A levelling rocker turns on this fixed journal at a loading arm's elbow. Datum: the arm's seat face, at the bottom of a pocket 94 across and 31 deep, with a 40 mm bore in its middle, 20 deep, that opens into a reducer's grease. A 9 mm drain for that grease enters the bore's side, 8.5 to 17.5 behind the datum. Nine M8 screws on a 70 circle pass through the arm into the reducer, and have to clamp this part too. Outward from the datum come a 40 x 68 x 7 lip seal at 36 to 43, and two 30206 bearings back to back, their inner rings' outer faces at 45 and 92, with a spacer between and an end washer with an M10 screw. The rocker's front rod pulls with up to 2.5 kN, 7 mm behind the datum. In a crash its rear rod, 48 out, pushes with 14 kN, and a stop pin, about 51 out, with 12 kN before it bends. Yearly need: 200.

The load acts well behind the bearings, so bending decides. At the 30 mm journal's root, 45 out, it is 2.5 kN x 52 mm = 130 N m, or 49 MPa. A crash asks more: if both its forces press the same way, the 40 mm land's inner end, 14 out, sees 14 kN x 34 mm + 12 kN x 37 mm = 920 N m, or 146 MPa, against the 650 at which the quenched and tempered steel yields. 42CrMo4 carries that easily and also takes a hardened seal land.

It is turned in one piece. A 12 mm pilot with an O-ring groove centres it in the bore and holds back the grease. The flange, 93 x 10, has nine 9 mm holes, so the reducer's own screws clamp it and no second circle is needed. A cone from 48 to 40 leads into the seal's land, which is ground without lead.

The journal has two fits. The inner 16 mm are 30.017, tight for the first bearing. Beyond, it is 29.99, so that the second slides off when the spacer is changed. It ends at 91.5, 0.5 short of the outer bearing's face, so the washer clamps the bearings and not the journal.

CAD program (CadQuery, mm):

```python
"""Rocker stub. z runs outward along the journal's axis; the datum, the arm's seat face, lies at z = 91."""

import math
import cadquery as cq

FIT = 0.04  # clearance of a pilot, off the shaft
PITCH = {3: 0.5, 4: 0.7, 5: 0.8, 6: 1, 8: 1.25, 10: 1.5, 16: 2}
CLEAR = {3: 3.4, 4: 4.5, 5: 5.5, 6: 6.6, 8: 9, 10: 11}
DRILL_POINT = 140  # carbide drills
CORD_DEPTH = 1.5
CORD_WIDTH = 2.7


def slope(angle):
    return math.tan(math.radians(angle))


OUTPUT_CIRCLE = 70
OUTPUT_SCREWS = 9
BEARING_BORE, BEARING_CONE = 30, 16  # 30206
SEAL_BORE = 40
J3_WEB = 91
STUB_D, STUB_PILOT, STUB_PILOT_LENGTH = 93, 40, 12
CONE_BACKS = (136, 183)
STUB_FLANGE = 10


def turned(points):
    """Revolves an outline of (diameter, z) points about Z."""
    return cq.Workplane("XZ").polyline([(d / 2, z) for d, z in points]).close().revolve(360, (0, 0), (0, 1))


def groove(d, z):
    """An O-ring's groove in a pilot, from z up."""
    return [(d - FIT, z), (d - 2 * CORD_DEPTH, z), (d - 2 * CORD_DEPTH, z + CORD_WIDTH), (d - FIT, z + CORD_WIDTH)]


STUB_SHOULDER, STUB_STEP, STUB_END = CONE_BACKS[0], CONE_BACKS[0] + BEARING_CONE, CONE_BACKS[1] - 0.5
STUB_JOURNAL, STUB_SLIDE = BEARING_BORE + 0.017, BEARING_BORE - 0.01  # m5 and g5: the outer cone slides off to change the spacer; the end washer clamps both
STUB_FOOT, STUB_GROOVE_Z, STUB_NECK = J3_WEB - STUB_PILOT_LENGTH, J3_WEB - 8, J3_WEB + STUB_FLANGE + 4
STUB_TOP = J3_WEB + STUB_FLANGE
STUB = [
    (0, STUB_FOOT),
    (STUB_PILOT - FIT - 2 * 1, STUB_FOOT), (STUB_PILOT - FIT, STUB_FOOT + 1),
    *groove(STUB_PILOT, STUB_GROOVE_Z),
    (STUB_PILOT - FIT, J3_WEB),
    (STUB_D - 2 * 0.8, J3_WEB), (STUB_D, J3_WEB + 0.8),
    (STUB_D, STUB_TOP - 0.5), (STUB_D - 2 * 0.5, STUB_TOP),
    (SEAL_BORE + 8, STUB_TOP), (SEAL_BORE, STUB_NECK),
    (SEAL_BORE, STUB_SHOULDER - 1), (SEAL_BORE - 2 * 1, STUB_SHOULDER),
    (STUB_JOURNAL, STUB_SHOULDER), (STUB_JOURNAL, STUB_STEP),
    (STUB_SLIDE, STUB_STEP),
    (STUB_SLIDE, STUB_END - 1), (STUB_SLIDE - 2 * 1, STUB_END),
    (0, STUB_END),
]

stub_holes = (
    cq.Workplane("XY", origin=(0, 0, J3_WEB))
    .polarArray(OUTPUT_CIRCLE / 2, 0, 360, OUTPUT_SCREWS)
    .circle(CLEAR[8] / 2)
    .extrude(STUB_FLANGE)
)

# M10 thread in the journal's end, 22 deep, with its core drilled three pitches deeper
THREAD_D, THREAD_DEPTH = 10, 22
core = THREAD_D - PITCH[THREAD_D]
drilled = THREAD_DEPTH + 3 * PITCH[THREAD_D]
stub_thread = turned([
    (0, STUB_END),
    (THREAD_D, STUB_END),
    (THREAD_D, STUB_END - THREAD_DEPTH),
    (core, STUB_END - THREAD_DEPTH),
    (core, STUB_END - drilled),
    (0, STUB_END - drilled - core / 2 / slope(DRILL_POINT / 2)),
])

result = turned(STUB).cut(stub_holes).cut(stub_thread)
```
